Hull tube of a drop-launched aircraft; it carries nose, wing and tail in driven rain. A satellite antenna works inside it. x runs aft from the nose tip, angles from starboard over the top.

Nose and tail, 46 mm across, plug in at x 26 and 500 on 43.7 mm spigots; their O-rings, 44.6 across when free, lie at 39.5 and 495.5. Screws: M2 at 29.5/270°; M2.5 at 112/330°, 204/138°, 204/222°, 482/30°, 482/150°, 488/270°. Top: 4.6 mm nose key to 36.3, 3 mm lamps at 54 and 59, 9 mm wing spigot at 415, vertical M2.5 at 443, 9 either side. Belly: 8 mm collar at 67, 16 mm hatch at 417, 32.8×15.8 bezel at 465. Starboard: 10.6×8.5 plug at 70, 3 up; 4 mm screw at 206, 11.5 up; 6 mm grommet at 200.5/343°. Port: 12 mm button at 221. Bending: 6 N·m at 415. 60 yearly.

The satellite antenna rules out metal and carbon, so I take phenolic laminate tube, 46 outside and 44 inside. That leaves the spigots 0.3 mm of play. It is sawn to 474 mm; the windows are milled and the screw holes drilled in a jig, so no tooling is needed beyond fixtures.

The weakest section is at x 415 to 417, where the wing's spigot hole and the belly hatch face each other. With both cut away, 6 N·m gives about 6 MPa, so a 1 mm wall is ample.

The O-rings decide the ends. Each mouth is opened to 44.9 over 1.3 mm, wider than the free ring, so that it is squeezed gradually. The nose key's slot is open at the front, and its inner edges are eased by 0.5 so that they don't cut the ring sliding past. The same ring, squeezed 0.3 a side, slides over the nose screw's hole at 29.5/270°, where a sharp inner edge could nick it, so that edge is eased by 0.5 as well. Screw holes are 2.4 for M2 and 2.9 for M2.5; the spigot's hole is 9.2.

The model, in build123d:

```python
"""Main tube."""

import math
from build123d import *

TUBE_R, TUBE_WALL, TUBE_X = 23, 1, (26, 500)
BORE_R = TUBE_R - TUBE_WALL
CLEAR = {2: 2.4, 2.5: 2.9, 3: 3.4}  # holes for screws
KEY_W, KEY_END = 5, 36.5
MOUTH, KEY_EASE = (0.45, 1.3), 0.5  # lead the O-rings into both ends of the bore and past the key slot and the nose screw's hole
LAMP_X = (54, 59)
LAMP_D = 3
IR_X = 67
IR_HOLE = 8.1
USB_X, USB_Z, USB_SLOT = 70, 3, (16, 9.5)  # passes the 10.6 x 8.5 overmould of a micro-USB plug
BUTTON_X, BUTTON_D = 221, 12
BELLY_X = 417
BELLY_D = 16
LASER_X, LASER_WINDOW = 465, (33, 16)
NOSE_SCREW_X = 29.5
SLED_SCREW_X, SLED_SCREW_ANGLE = 112, 330
BULKHEAD_SCREW_X = 204
BULKHEAD_SCREWS = (138, 222)
SADDLE_SCREW_X = 443
SADDLE_SCREW_Y = 9
AERIAL_X = 206
AERIAL_Z = 11.5
SHOULDER_D = 4
COAX_X = 200.5
COAX_ANGLE = 343
COAX_GROMMET = (6, 4, 2)
PIVOT_X = 415
BASE_SPIGOT = (9, 2.3)
ADAPTER_SCREWS = ((482, 30), (482, 150), (488, 270))
UP, DOWN, CUT = (Align.CENTER, Align.CENTER, Align.MIN), (Align.CENTER, Align.CENTER, Align.MAX), Mode.SUBTRACT
TUBE_WINDOWS = {
    90: [("key slot", KEY_END - 8, 0, 16, KEY_W), ("swivel spigot", PIVOT_X, 0, *[BASE_SPIGOT[0] + 0.2] * 2), *(("saddle screw", SADDLE_SCREW_X, s * SADDLE_SCREW_Y, *[CLEAR[2.5]] * 2) for s in (-1, 1))],
    270: [("infrared window", IR_X, 0, IR_HOLE, IR_HOLE), ("belly hatch", BELLY_X, 0, BELLY_D, BELLY_D), ("laser window", LASER_X, 0, *LASER_WINDOW)],
    0: [("service port", USB_X, -USB_Z, *USB_SLOT), ("antenna pivot", AERIAL_X, -AERIAL_Z, *[SHOULDER_D + 0.4] * 2)],
    180: [("button", BUTTON_X, 0, *[BUTTON_D + 1] * 2)]}
TUBE_HOLES = [(NOSE_SCREW_X, 270, CLEAR[2]), *((x, 90, LAMP_D + 0.1) for x in LAMP_X), (SLED_SCREW_X, SLED_SCREW_ANGLE, CLEAR[2.5]), (COAX_X, COAX_ANGLE, COAX_GROMMET[0] + 0.1),
              *((BULKHEAD_SCREW_X, a, CLEAR[2.5]) for a in BULKHEAD_SCREWS), *((x, a, CLEAR[2.5]) for x, a in ADAPTER_SCREWS)]


def polar(r, angle):
    return r * math.cos(math.radians(angle)), r * math.sin(math.radians(angle))


def spot(point, way=(0, 0, 1), x=None):
    """A place whose z points along way."""
    return Location(Plane(point, x_dir=x, z_dir=way))


def radial(x, angle, r):
    """A place on the fuselage, facing out; the angle runs from starboard over the top."""
    return spot((x, *polar(r, angle)), (0, *polar(1, angle)), (1, 0, 0))


def sunk(places, depth):
    return [place * Pos(0, 0, -depth) for place in places]


def boss(places, d, depth, mode=Mode.ADD):
    with Locations(*places):
        Cylinder(d / 2, depth, align=DOWN, mode=mode)


def bore(places, d, depth, above=0.0):
    boss(sunk(places, -above), d, depth + above, CUT)


with BuildPart() as tube:
    with BuildSketch(Plane.YZ.offset(TUBE_X[0])):
        Circle(TUBE_R)
        Circle(BORE_R, mode=CUT)
    extrude(amount=TUBE_X[1] - TUBE_X[0])
    with Locations(*(spot((x, 0, 0), (way, 0, 0)) for x, way in zip(TUBE_X, (1, -1)))):
        Cone(BORE_R + MOUTH[0], BORE_R, MOUTH[1], align=UP, mode=CUT)
    with BuildSketch(Plane.XY.offset(BORE_R - 1)):
        with Locations((KEY_END - 8, 0)):
            SlotCenterToCenter(16 - KEY_W, KEY_W + 2 * (1 + KEY_EASE))
    extrude(amount=1 + KEY_EASE + 0.2, taper=45, mode=CUT)
    for angle, windows in TUBE_WINDOWS.items():
        with BuildSketch(Plane(radial(0, angle, 0))):
            for _, x, across, length, width in windows:
                with Locations((x, across)):
                    SlotOverall(length, width) if length > width else Circle(width / 2)
        extrude(amount=TUBE_R + 1, mode=CUT)
    for x, angle, d in TUBE_HOLES:
        bore([radial(x, angle, TUBE_R)], d, 2 * TUBE_WALL)
    with Locations(radial(NOSE_SCREW_X, 270, BORE_R - 1)):  # eases the inner edge of the nose screw's hole
        Cone(CLEAR[2] / 2 + 1 + KEY_EASE, CLEAR[2] / 2 - 0.2, 1 + KEY_EASE + 0.2, align=UP, mode=CUT)

result = tube.part
```
